- Opens and shuts all outlets of a sand trough at once, by sliding 10 mm lengthwise at 100 mm/s.
- Datum: the middle of the trough's length, on the centreline, at the top of the lips that carry the gate.
- Slot: 48 wide, 5.8 high, 750 long; the end plates reach to 387.7 mm each way, and screw heads on them to 393. The gate runs through a window in each plate, 51 wide, with its top 3.7 mm above the lips.
- Outlets: 48 of 6 mm, in two rows 9 mm to either side, pitch 30, the rows staggered by 14: from the middle, the row on the rod's side is shifted 7 mm toward the end where the gate goes in, the other 7 mm away from it.
- A felt on foam hangs 1.1 mm above the lips and must be lifted 2 mm to seal. The gate is pushed in under it from one end.
- Drive: a rod parallel to the slot, 50 mm aside and 2 mm below the lips' top. With the gate shut it ends at 400 mm, on the side where the gate goes in, with an M6 thread. It moves outward to open, and gives up to 121 N.
- Fine, abrasive sand; about 40 a year.

Lifting the felt 2 mm puts the gate's top 3.1 mm above the lips, so a 3 mm sheet is right. Stainless 304 stands the sand's wear and damp.

The strip is 47 mm wide, laser-cut with 48 holes of 6 mm. They are set 10 mm off the outlets when shut, which leaves 4 mm of metal between the edges of hole and outlet.

At the rod's end the sheet is bent up into a flag that reaches sideways to the rod. Its arm is 24 mm high and carries 121 N at 26.5 mm: 3.2 N m, or 87 MPa. The rod also lies 24 mm below the arm's middle and twists it with 2.9 N m, or 42 MPa in shear. Together that is 114 MPa, and 304 yields at about 205. In 1.5 mm sheet it would be 460 MPa, beyond yield. The long slot takes up the sideways twist.

The nose is ground to a 16° ramp with a 0.6 mm tip. The tip passes 0.4 mm under the hanging felt and lifts it; a square edge would catch it.

The model, in CadQuery:

```python
"""Gate, drawn shut. The brief's datum lies at (166, 0, -166); the slot runs along y, the gate goes in from +y, the rod is on the +x side, and z is up."""

import math
import cadquery as cq

CLEAR = {3: 3.4, 4: 4.5, 5: 5.5, 6: 6.6, 8: 9, 10: 11, 12: 13.5, 16: 17.5}
SIDES = (-1, 1)

THICK = 3.04
BEND = 3.2
AUGER_X = 166
TROUGH_END = 375
GATE_Z, GATE_HALF, GATE_FLAG, GATE_STROKE, PUSH_AT = -165.95, 23.5, 400, 10, (216, -168)
GATE_NOSE, GATE_TIP, GATE_BEVEL = -TROUGH_END - 8, 0.6, 16  # the nose is ground to a ramp that lifts the felt as the gate goes in
OUTLETS = [(AUGER_X + side * 9, y + side * 7) for y in range(-345, 346, 30) for side in SIDES]
FLAG_TOP = -132

top = GATE_Z + THICK
ramp = (THICK - GATE_TIP) / math.tan(math.radians(GATE_BEVEL))

sheet = (
    cq.Workplane("YZ", origin=(AUGER_X - GATE_HALF, 0, 0))
    .moveTo(GATE_NOSE, GATE_Z)
    .lineTo(GATE_FLAG - BEND, GATE_Z)
    .tangentArcPoint((GATE_FLAG + THICK, top + BEND), relative=False)
    .lineTo(GATE_FLAG + THICK, FLAG_TOP)
    .lineTo(GATE_FLAG, FLAG_TOP)
    .lineTo(GATE_FLAG, top + BEND)
    .tangentArcPoint((GATE_FLAG - BEND, top), relative=False)
    .lineTo(GATE_NOSE + ramp, top)
    .lineTo(GATE_NOSE, GATE_Z + GATE_TIP)
    .close()
    .extrude(2 * GATE_HALF)
)

flag_plane = cq.Workplane("XZ", origin=(0, GATE_FLAG + THICK, 0))
flag = (
    flag_plane
    .polyline([(AUGER_X, -156), (200, -156), (200, -178), (226, -178), (226, FLAG_TOP), (AUGER_X, FLAG_TOP)])
    .close()
    .extrude(THICK)
    .edges(cq.selectors.NearestToPointSelector((200, GATE_FLAG + THICK / 2, -156)))
    .fillet(2)
    .edges("|Y and (>X or <Z)")
    .fillet(3)
)

outlets = (
    cq.Workplane("XY", origin=(0, -GATE_STROKE, GATE_Z))
    .pushPoints(OUTLETS)
    .circle(6 / 2)
    .extrude(THICK)
)
push_rod = (
    cq.Workplane("XZ", origin=(0, GATE_FLAG + THICK, 0))
    .pushPoints([PUSH_AT])
    .circle(CLEAR[6] / 2)
    .extrude(THICK)
)

result = sheet.union(flag).cut(outlets).cut(push_rod)
```
